Please design the block that joins a hydraulic cylinder to two gas accumulators and closes the front of their housing. Rated pressure is 350 bar. Datum is the housing's end face, with the cylinder's axis as centre.

Behind the block: the cylinder's head, 88 mm wide and 68 mm high, with a 28 mm rod through the centre, ports of 6 mm at 25 mm above and below, and four M8 threads at ±34 across and ±20 up. The accumulators have M18 x 1.5 stems, 12 mm long, 80 mm above and below. The housing has six M10 threads, at ±64 / ±112 and ±94 / 0.

In front: a pressure gauge and a filling coupling, both G1/4. Air must bleed from the top. The rod's end comes within 67 mm of the datum.

The cylinder pushes the block off the housing with up to 47 kN. 300 a year.

One drilled plate replaces pipes and fittings, each of which could leak. I mill it from 30 mm 6061-T6, 228 x 284 mm, which leaves 37 mm to the rod's end.

Two 12.5 mm galleries are drilled in from top and bottom edge, at mid-thickness. Each meets a cylinder port, an accumulator and a G1/4 port, and is shut by an M16 plug. The cylinder's own oil space joins the two. At the plugs' threads the walls are 7 mm each side, at about 63 MPa under 350 bar. The filling coupling takes the upper port; the gauge takes the lower. The upper port alone doesn't bleed all the air: the gallery runs on 17 mm above it, to the end of the 12 mm long plug, and traps about 2.5 cm³ there. So the upper plug must be slackened while the first oil is let in at low pressure, until no more bubbles come, and tightened before the pressure is raised. It must never be slackened under pressure.

The push bends the plate across its middle, where the rod's 30 mm hole and two screw holes leave 176 mm. With the load shared evenly by six screws, 1.36 kN m gives 52 MPa.

O-rings, 8 x 2 mm in seats 1.5 mm deep, seal the cylinder's ports.

CAD program (build123d, mm):

```python
"""Counterbalance manifold."""

from typing import NamedTuple
from build123d import *

CLEAR = {3: 3.4, 4: 4.5, 5: 5.5, 6: 6.6, 8: 9, 10: 11, 12: 13.5, 16: 17.5, 24: 25}
CAP_HEAD = {3: 5.5, 4: 7, 5: 8.5, 6: 10, 8: 13, 10: 16, 12: 18, 16: 24, 24: 36}
CB_W = 224
CB_H = 280
MANIFOLD_T = 30
CB_SCREWS = [(y, z) for y in (-64, 64) for z in (-112, 112)] + [(-94, 0), (94, 0)]
ROD_D = 28
ACCU_Z = 80
PORT_Z = 25
O_RING_SEAT = (12, 1.5)
G14 = (13.16, 1.337)
X = Vector(1, 0, 0)
Y = Vector(0, 1, 0)
HERE = Location()
SUB = Mode.SUBTRACT
ON_FLOOR = (Align.CENTER, Align.CENTER, Align.MIN)


def face(at, way):
    """A place on a face: z points out of it along way."""
    return Location(Plane(origin=at, x_dir=Y if abs(way.X) > 0.9 else X, z_dir=way))


def up(z):
    return Pos(0, 0, z)


FLIP = Rot(180, 0, 0)


class Holes(NamedTuple):
    """A set of like holes, each entering at its place. With a pitch they are tapped to that depth."""
    name: str
    at: list
    d: float
    depth: float
    pitch: float = 0
    sunk: tuple = ()                 # counterbore: diameter, depth
    reamed: bool = False
    through: bool = False            # a thread that runs out at the far side


def clearance(name, at, m, depth, sunk=0):
    return Holes(name, at, CLEAR[m], depth, sunk=(CAP_HEAD[m] + 2, sunk) if sunk else ())


def drilled(holes):
    """Diameter and full depth of the drill that makes these holes."""
    if holes.pitch:
        return round(holes.d - holes.pitch + 0.01, 1), holes.depth + (4 if holes.through else 3) * holes.pitch
    if holes.reamed:
        return round(holes.d) - 0.5 if holes.d > 13 else round(holes.d - 0.2, 1), holes.depth + 0.5
    return holes.d, holes.depth


def turned(profile):
    """A body of revolution about z from (radius, z) corners; a third number rounds that corner."""
    with BuildPart() as part:
        with BuildSketch(Plane.XZ):
            add(outline(profile))
        revolve(axis=Axis.Z)
    return part.part


def outline(corners):
    """A flat shape from (u, v) corners; a third number rounds that corner."""
    with BuildSketch() as shape:
        area = sum(a[0] * b[1] - b[0] * a[1] for a, b in zip(corners, corners[1:] + corners[:1]))
        Polygon(*[c[:2] for c in (corners if area > 0 else corners[::-1])], align=None)
        for u, v, r in (c for c in corners if len(c) == 3):
            fillet(shape.vertices().sort_by_distance((u, v, 0))[0], r)
    return shape.sketch


def rounded(wide, high, r):
    with BuildSketch() as shape:
        RectangleRounded(wide, high, r) if r else Rectangle(wide, high)
    return shape.sketch


def prism(shape, at, z0, z1, edge=0, taper=0):
    """A flat shape raised from z0 to z1 at a place, its upper edge rounded."""
    with BuildPart() as part:
        with BuildSketch(Plane.XY.offset(z0)):
            add(shape)
        extrude(amount=z1 - z0, taper=taper)
        if edge:
            fillet(part.faces().sort_by(Axis.Z)[-1].edges(), edge)
    return part.part.moved(at)


def post(at, d, z0, z1, mode=Mode.ADD):
    """Adds or cuts a cylinder from z0 to z1 at one place or several."""
    with Locations(*[p * up(z0) for p in (at if isinstance(at, list) else [at])]):
        Cylinder(d / 2, z1 - z0, align=ON_FLOOR, mode=mode)


def cut_holes(sets, above=0.0):
    """Drills, taps and counterbores; a drill leaves its point."""
    for holes in sets:
        (d, depth), r = drilled(holes), holes.d / 2
        mouth = [(r, above)]
        if holes.sunk:
            mouth = [(holes.sunk[0] / 2, above), (holes.sunk[0] / 2, -holes.sunk[1]), (r, -holes.sunk[1])]
        wall = [(r, -holes.depth), (d / 2, -holes.depth)] if holes.pitch else [(r, -depth)] if holes.reamed else []
        tool = turned([(0, above), *mouth, *wall, (d / 2, -depth), (0, -depth - 0.3 * d)])
        add([tool.moved(place) for place in holes.at], mode=SUB)


CB_PLATE = (CB_W + 4, CB_H + 4, 72)
CYLINDER_SCREWS = [(y, z) for y in (-34, 34) for z in (-20, 20)]
MANIFOLD_PLUGS = [face((0, k * CB_PLATE[1] / 2, MANIFOLD_T / 2), Y * k) for k in (-1, 1)]
AT_GAUGE, AT_FILLER = (Pos(0, k * (ACCU_Z + 26), MANIFOLD_T) for k in (-1, 1))       # the filling coupling is the upper one; the last air leaves at the upper plug
MANIFOLD_BORE = ROD_D + 2
MANIFOLD_HOLES = [
    clearance("housing", [Pos(y, z, MANIFOLD_T) for y, z in CB_SCREWS], 10, MANIFOLD_T),
    clearance("cylinder", [Pos(y, z, MANIFOLD_T) for y, z in CYLINDER_SCREWS], 8, MANIFOLD_T),
    Holes("oil gallery", MANIFOLD_PLUGS, 12.5, CB_PLATE[1] / 2 - PORT_Z + 2),
    Holes("gallery plugs", MANIFOLD_PLUGS, 16, 14, 1.5),
    Holes("accumulators", [Pos(0, k * ACCU_Z) * FLIP for k in (-1, 1)], 18, 13, 1.5),
    Holes("cylinder ports", [Pos(0, k * PORT_Z) * FLIP for k in (-1, 1)], 6, MANIFOLD_T / 2, sunk=O_RING_SEAT),
    Holes("gauge and filling coupling", [AT_GAUGE, AT_FILLER], G14[0], MANIFOLD_T / 2, G14[1], through=True)]

with BuildPart() as part:
    add(prism(rounded(*CB_PLATE), HERE, 0, MANIFOLD_T))
    post(HERE, MANIFOLD_BORE, 0, MANIFOLD_T, SUB)
    cut_holes(MANIFOLD_HOLES)

result = part.part
```
